In a robot's wrist, this pinion brings a motor's torque to a wheel of 30 teeth, module 2 and 22 mm face width, whose axis is 48 mm away. It takes 25 Nm at peak and turns at 3830 rpm, in oil.

The datum is the front end of its bearings, and forward is positive. The housing has a 42 mm bore for two bearings between −57 and 0, and a seal for a 15 mm shaft between −71 and −64. The drive comes through a splined sleeve (module 0.7, 19 teeth) that reaches from −140 to −84 and holds the driving shaft up to −113, and the pinion plugs into it blind. The wheel's teeth lie between 35 and 57. Between 5 and 27 another wheel, 52 mm across, turns on the same axis as the first. 500 pieces a year.

The centre distance gives 48 − 30 = 18 teeth. The teeth have to reach out past the other wheel, so they overhang the bearings, and the front journal decides the shaft.

At peak the tooth force is 25 / 0.018 / cos 20° = 1478 N, 46 mm ahead of the datum, which makes 68 Nm. A 15 mm journal would see 205 MPa, a 20 mm one 87. Both sizes have bearings for a 42 mm bore, so I use a 6302 behind and a 6004 in front, with a 25 mm shoulder that runs on to the teeth. That shoulder passes the other wheel with 9.5 mm to spare.

Gear and shaft are one piece of 16MnCr5, turned and hobbed, since a separate gear would need a bore and a key inside a 31 mm root circle. It is case hardened from the seal's track to the teeth and ground on its seats. A relief in front of the spline frees the hob, and a short cone leads the rear bearing on. For the seal that cone starts too wide: it has a square edge at 14.6 mm, where a lip for 15 mm wants a lead from 13. So the seal is fitted over a thin mounting sleeve that covers the spline and this edge.

CAD program (CadQuery, mm):

```python
"""A4 pinion. z runs forward, and the brief's datum, the front end of the bearings, lies at z = 747."""

import math
import cadquery as cq

TIGHT = 0.012  # m5: what a bearing's seat stands over its size; the seal's track, over which the rear bearing slides, lies as much under it
ARM_FRONT = 570
EXTENSION_LENGTH = 200
INPUT_X = ARM_FRONT + EXTENSION_LENGTH
INPUT_NOSE = -95
INPUT_WEB = -20
SPUR_MODULE, SPUR_WIDTH = 2, 22
SPUR_TEETH, SPUR_X = 18, 782
SHAFT_END = 15
JOURNAL = 20
COUPLING_X = 607
COUPLING_LENGTH = 56
SPLINE_MODULE = 0.7
SPLINE_TEETH = 19
SPLINE_D = 14.6
SPLINE_PLAY = 0.04
SPLINE_RELIEF = (11.4, 12)
SMALL_BEARING = (15, 42, 13)
SHAFT_SHOULDER = 25
CHAMFER = 0.5


def polar(r, angle):
    return r * math.cos(math.radians(angle)), r * math.sin(math.radians(angle))


BACKLASH = 0.15


def tooth_flank(module, teeth, points=5, backlash=BACKLASH):
    """Radius and half angle along an involute flank of 20 degrees, from root to tip."""
    pitch = module * teeth / 2
    base, root, tip = pitch * math.cos(math.radians(20)), pitch - 1.25 * module, pitch + module
    involute = lambda r: math.sqrt(max((r / base) ** 2 - 1, 0)) - math.acos(min(base / r, 1))
    radii = [root] + [base + (tip - base) * k / (points - 1) for k in range(points)]
    return [(r, math.degrees((math.pi * module / 2 - backlash) / (2 * pitch) + involute(pitch) - involute(r))) for r in radii]


def tooth_gaps(module, teeth, start, end, backlash=BACKLASH):
    """What is cut from a blank to leave the involute teeth of a spur gear, with a tooth on +x."""
    (root, foot), *flank = tooth_flank(module, teeth, backlash=backlash)
    tip, step = flank[-1][0], 360 / teeth
    rim = cq.Workplane("XY", origin=(0, 0, start)).circle(tip + 2).moveTo(*polar(root, -foot))
    for k in range(teeth):
        middle = step * k
        rising = [polar(r, middle - a) for r, a in flank]
        falling = [polar(r, middle + a) for r, a in reversed(flank)]
        rim = (
            rim.lineTo(*rising[0])
            .spline(rising)
            .lineTo(*polar(tip + 1, middle))
            .lineTo(*falling[0])
            .spline(falling)
            .lineTo(*polar(root, middle + foot))
            .threePointArc(polar(root, middle + step / 2), polar(root, middle + step - foot))
        )
    return rim.close().extrude(end - start, combine=False)


PINION_BEARINGS = (INPUT_NOSE + 15, INPUT_WEB - 3 - SMALL_BEARING[2])
SHAFT_JOINT = COUPLING_X + COUPLING_LENGTH / 2
GROOVE_15 = (14.3, 1.1)
WRIST_SPLINE = (SHAFT_JOINT + 1, COUPLING_X + COUPLING_LENGTH)
CLIP_X = INPUT_X + PINION_BEARINGS[0]
SPACER_X, PINION_SHOULDER_X = (INPUT_X + z + SMALL_BEARING[2] for z in PINION_BEARINGS)
RELIEF_END = WRIST_SPLINE[1] + SPLINE_RELIEF[1]
PLUG_IN = RELIEF_END + 1  # a short cone leads the rear bearing on

spline_r = SPLINE_D / 2
relief_r = SPLINE_RELIEF[0] / 2
track_r = (SHAFT_END - TIGHT) / 2
groove_r = GROOVE_15[0] / 2
seat_r = (SHAFT_END + TIGHT) / 2
journal_r = (JOURNAL + TIGHT) / 2
shoulder_r = SHAFT_SHOULDER / 2
tip_r = SPUR_MODULE * (SPUR_TEETH + 2) / 2
spur_end = SPUR_X + SPUR_WIDTH

# The (radius, z) corners of the blank
section = [
    (0, WRIST_SPLINE[0]),
    (spline_r - CHAMFER, WRIST_SPLINE[0]),
    (spline_r, WRIST_SPLINE[0] + CHAMFER),
    (spline_r, WRIST_SPLINE[1]),
    (relief_r, WRIST_SPLINE[1]),
    (relief_r, RELIEF_END),
    (spline_r, RELIEF_END),
    (track_r, PLUG_IN),
    (track_r, CLIP_X - GROOVE_15[1]),
    (groove_r, CLIP_X - GROOVE_15[1]),
    (groove_r, CLIP_X),
    (seat_r, CLIP_X),
    (seat_r, SPACER_X + 1),
    (journal_r - CHAMFER, SPACER_X + 1),
    (journal_r, SPACER_X + 1 + CHAMFER),
    (journal_r, PINION_SHOULDER_X),
    (shoulder_r - CHAMFER, PINION_SHOULDER_X),
    (shoulder_r, PINION_SHOULDER_X + CHAMFER),
    (shoulder_r, SPUR_X),
    (tip_r - CHAMFER, SPUR_X),
    (tip_r, SPUR_X + CHAMFER),
    (tip_r, spur_end - CHAMFER),
    (tip_r - CHAMFER, spur_end),
    (0, spur_end),
]

pinion = (
    cq.Workplane("XZ")
    .polyline(section)
    .close()
    .revolve(360, (0, 0, 0), (0, 1, 0))
    .cut(tooth_gaps(SPUR_MODULE, SPUR_TEETH, SPUR_X, spur_end))
    .cut(tooth_gaps(SPLINE_MODULE, SPLINE_TEETH, *WRIST_SPLINE, SPLINE_PLAY))
)

result = pinion
```
